A loom of loose wires passes through the middle of a robot's elbow joint, where a motor shaft spins at 3,200 rpm. Something must keep the two apart, turn with the joint's output and carry the ring by which the output's angle is read.

From the output flange's outer face:
- 0 to 18.5: the flange's bore, 27 H7, with a 0.5 chamfer at each end. The part must hold there without screws.
- Beyond it, the gear's bore is 36 and the motor shaft's is 32.
- 163.5 to 167.5: a ball bearing, 25 x 32 x 4, in the end of the motor shaft. It is fitted last, from the rear.
- 170.1 to 173.1: the encoder ring, bore 24.5, bonded on. It must run true, as an air gap of 0.5 separates it from its reader.

The front mouth takes a push-in bush for a 22 mm bore. The only torque is the bearing's drag. Make 200 a year.

Drawn 6061-T6 tube, 28 outside and 22 inside, already has the right bore and body. It clears the spinning shaft by 2 mm all round. Only the ends are turned.

The front seat is 27.06 mm, a press of 0.06 in the flange's bore. With no load but bearing drag, that holds without a key. The 28 mm body can't be trusted to stop the tube at its depth: the chamfer opens the flange's bore to 28 at 18.5, so a shoulder there meets only a sharp rim. If its edge is broken by 0.2, the tube sinks 0.2 too far, and the ring's air gap falls from 0.5 to 0.3. So a flat block, 60 mm across, under the flange's outer face sets the depth: the tube is pressed in until its front end meets the block at 0. The shoulder stands at 19, 0.5 clear of the flange. At 18.5, a seat turned slightly short would land on the rim first and hold the tube off the block.

Toward the rear each diameter is smaller than the one before: 28 for the body, 25.004 for the bearing and 24.44 for the encoder ring. So the bearing slides over the ring's seat from behind, and the ring follows with 0.06 for glue.

Between flange and bearing the tube spans 145 mm. With the bearing just under the encoder ring, a slight lean at the flange hardly moves the ring. Both mouths have 0.3 mm chamfers, since wires are drawn through.

The model, in build123d:

```python
"""Medium cable tube."""

import math
from types import SimpleNamespace as Sizes
from build123d import *

HEXAGON = {m: Sizes(across=a, high=h, washer=w, washer_t=t) for m, a, h, w, t in ((4, 7, 2.8, 9, 0.8), (5, 8, 3.5, 10, 1), (6, 10, 4, 12, 1.6))}  # DIN 6900 bolts with a captive washer
BOND = 0.06
EDGE = 0.5
TIGHT = 0.0022
SEAT_J5 = 0.004
BOARD = 1.6
COLLAR = 2
END_PLAY = 2
BEARING_WIDTH = 7
ENCODER_RING = 3
AIR_GAP = 0.5
GEAR_PILOT = 2.5
SHOULDER_GAP = 0.5  # from the flange to the body's shoulder: a block under the flange sets the tube's depth


def joint_size(**given):
    """One size of joint. z runs from the output flange's outer face to the cap, x toward the side port."""
    s = Sizes(**given)
    s.r, s.top = s.d / 2, s.front + s.rear
    s.seam = s.top - s.cap
    s.output = s.ring + s.hub  # the gear's output face
    s.gear_seat = s.output + s.gear_rise
    s.seat = s.gear_seat + s.carrier_flange  # the housing's mounting ring
    s.ring_end = s.seat + s.ring_t
    s.gear_end = s.gear_seat + s.gear_depth
    s.input = s.gear_end + s.input_out
    s.rotor = s.input + COLLAR
    s.stack = s.rotor + 2
    s.hub_end = s.rotor + s.stack_l + 4
    s.end_wall = s.hub_end + s.winding + 1
    s.carrier_end = s.end_wall + s.end_t
    s.bearing = s.carrier_end - END_PLAY - BEARING_WIDTH
    s.flats_start = s.carrier_end + s.brake_h / 2 + 1
    s.reader = s.carrier_end + s.ear + s.pillar
    s.shaft_end = s.reader - AIR_GAP
    s.motor_ring = s.shaft_end - ENCODER_RING
    s.steady_seat = s.shaft_end - s.steady_w  # the cable tube's bearing, in the end of the motor shaft
    s.output_ring = s.reader + BOARD + AIR_GAP
    s.output_ring_bore = s.steady_d - 0.5
    s.tube_end = s.output_ring + ENCODER_RING
    s.sink = s.reader + 6
    s.bolts = [(k + 0.5) * 360 / s.n for k in range(s.n)]
    s.lock_at = s.bolts[s.lock_bolt] + 0.7 * 360 / s.n  # the lock pin, between a keyhole and the next bolt
    s.lock_out = s.lock_long - s.ring
    s.groove = s.lock_out + 0.5
    s.key_depth = s.key_screw - s.ring - HEXAGON[s.m].washer_t
    return s


ARM_WIRES, WRIST_WIRES = Sizes(cores=4, power=2.9, signal=2.8, r=3.1), Sizes(cores=6, power=1.8, signal=2.2, r=2.25)
MEDIUM = joint_size(  # J3
    name="Medium", d=152, front=105, rear=102, port=84, wall=4.5, ring=8, band=12, gap=6.5, blend=10, port_t=14, pilot=116,
    n=12, m=5, pcd=132, key_screw=18, twist=10, lock=6, lock_long=14, lock_bolt=4, lock_m=4, lock_screw=16,
    cap=22, slant=4, cap_edge=7, cap_rim=15, cap_pcd=136, cap_m=4, cap_pocket=8, boss=7, boss_deep=16,
    gear=32, ratio=160, rated=281, peak=484, gear_od=142, gear_flange=11, gear_body=115, gear_rise=25, gear_depth=32, gear_bore=36, gear_screw=25,
    out_d=97, out_pcd=82, out_m=6, out_screw=25, out_pilot=49, hub=8, v_ring=("V-95A", 6.8, 6), input_d=60, input_out=7, input_pcd=52, input_m=4, input_screw=45,
    carrier_flange=6, carrier_d=121, ring_t=12, motor_d=108, end_t=12, lead_r=44, lead_d=7.5, core=3.4, loop=36, loop_depth=17,
    stator_d=100, stack_l=30, winding=6, air_d=75, rotor_bore=62, slots=24, motor="2.7 N m, 6.5 N m peak, 3200 rpm, 750 W", amps=(14, 23),
    bearing_d=40, bearing_od=52, shaft_bore=32, flats=37, ring_bore=36, tube_d=28, tube_bore=22, tube_seat=27, steady_d=25, steady_w=4,
    brake=4, brake_d=78, brake_h=27, ear=3, pillar_m=4, pillar_pcd=98, pillar=30, post_d=14, post_pcd=94, posts=(110, 225), encoder_d=54, wires=WRIST_WIRES, port_wires=ARM_WIRES,
    grams=Sizes(case=2950, output=870, input=370, stator=760, rotor=310, brake=450, disc=60, bearing=16, steady=3.5, reader=25, ring=30))


def outline(rows):
    """The corners of a turned section. A row is (r, z), (r, z, chamfer), or (r, z, "arc") for a point on an arc between its neighbours."""
    points = []
    for before, row, after in zip([rows[-1], *rows], rows, [*rows[1:], rows[0]]):
        if len(row) == 3 and row[2] != "arc":
            for other in (before, after):
                share = row[2] / math.dist(row[:2], other[:2])
                points.append((row[0] + (other[0] - row[0]) * share, row[1] + (other[1] - row[1]) * share))
        elif not points or row != points[-1]:
            points.append(row)
    return points


def section(rows):
    """A turned section as a face on the XZ plane."""
    points = outline(rows)
    spots, edges = [Vector(p[0], 0, p[1]) for p in points + points[:1]], []
    for k, p in enumerate(points):
        if len(p) == 3:
            edges[-1] = Edge.make_three_point_arc(*spots[k - 1:k + 2])
        else:
            edges.append(Edge.make_line(spots[k], spots[k + 1]))
    return Face(Wire(edges))


def cable_tube_rows(s):
    bore, front, seat, ring = s.tube_bore / 2, round(s.tube_seat * (1 + TIGHT), 2) / 2, (s.steady_d + SEAT_J5) / 2, (s.output_ring_bore - BOND) / 2
    shoulder = s.output + GEAR_PILOT + SHOULDER_GAP
    return [(bore, 0, 0.3), (front, 0, EDGE), (front, shoulder), (s.tube_d / 2, shoulder), (s.tube_d / 2, s.steady_seat), (seat, s.steady_seat),
            (seat, s.output_ring), (ring, s.output_ring), (ring, s.tube_end), (bore, s.tube_end, 0.3)]


s = MEDIUM

with BuildPart() as tube:
    revolve(section(cable_tube_rows(s)), Axis.Z)

result = tube.part
```
